When the empty vehicle is craned, it hangs from four swivel hoist rings with M36 threads, rated 10 t each. Your part is the anchor for one ring. It sits under the 20 mm end deck, in the corner between a side web and a cross wall that meet at right angles. The deck has a 39 mm hole whose centre is 50 mm from both walls. If two slings go slack, the other two carry the whole 19.5 t, so count on 96 kN at one ring. This holds only for slings that hang plumb from a lifting frame: if they lean by 30 degrees, a ring gets 96 / cos 30° = 111 kN, which is over its 10 t. In service a 35 mm long plug fills the socket flush with the deck, and rain may lie on it. Ten vehicles a year need 40 anchors.

A solid block is the simplest anchor, because it can be welded to both walls and gives the thread plenty of metal. I saw it from 100 mm square S355 bar, 90 mm long. With the thread in the middle, the hole lines up with the deck's once two sides lie against the walls. But a fillet weld joins the walls in that corner, and a sharp edge would ride on it. A weld with 7 mm legs would hold the block 3.5 mm off both walls, and an M36 thread has only 1.5 mm of play all round in the deck's hole. So the upright edge that goes into the corner has a 12 mm chamfer at 45 degrees. One block serves left and right corners: the welder turns it about its thread until the chamfer faces the corner's weld.

The M36 thread is 58 mm deep. Even with only 36 mm engaged, the load shears it at 96,000 / (π x 36 x 36) = 24 MPa. There is 32 mm of steel between the thread and each side.

The core hole stops at 70 mm and leaves a 20 mm floor, so water that gets down the plug's thread can't drip into the cabinet below. Rain can also creep from the deck's hole between the deck and the block. So the welds to the walls run unbroken down the block's sides and along underneath, where they also close the 3.5 mm gap that the chamfer leaves beside the corner's weld, and the block's two free top edges get a bead of sealant against the deck. Chamfering, drilling and tapping are done on the mill before the block is welded in.

The model, in CadQuery:

```python
"""Hoist block."""

import cadquery as cq

COARSE = {36: 4}  # ISO 261 pitches

HOIST_BLOCK = (100, 100, 90)
HOIST_THREAD = 36
HOIST_CHAMFER = 12  # clears the fillet weld in the walls' corner
HOIST_DEPTH = 58

pitch = COARSE[HOIST_THREAD]
core = HOIST_THREAD - pitch  # The drill's size.
core_depth = HOIST_DEPTH + 3 * pitch

socket = (
    cq.Workplane("XY")
    .box(*HOIST_BLOCK, centered=(True, True, False))
    .edges("|Z and <X and <Y")
    .chamfer(HOIST_CHAMFER)  # this edge goes into the corner
)

# the tapped hole, with its drilled core going deeper
socket = (
    socket.copyWorkplane(cq.Workplane("XY", origin=(0, 0, HOIST_BLOCK[2])))
    .pushPoints([(0, 0)])
    .cboreHole(core, HOIST_THREAD, HOIST_DEPTH, depth=core_depth)
)

result = socket
```
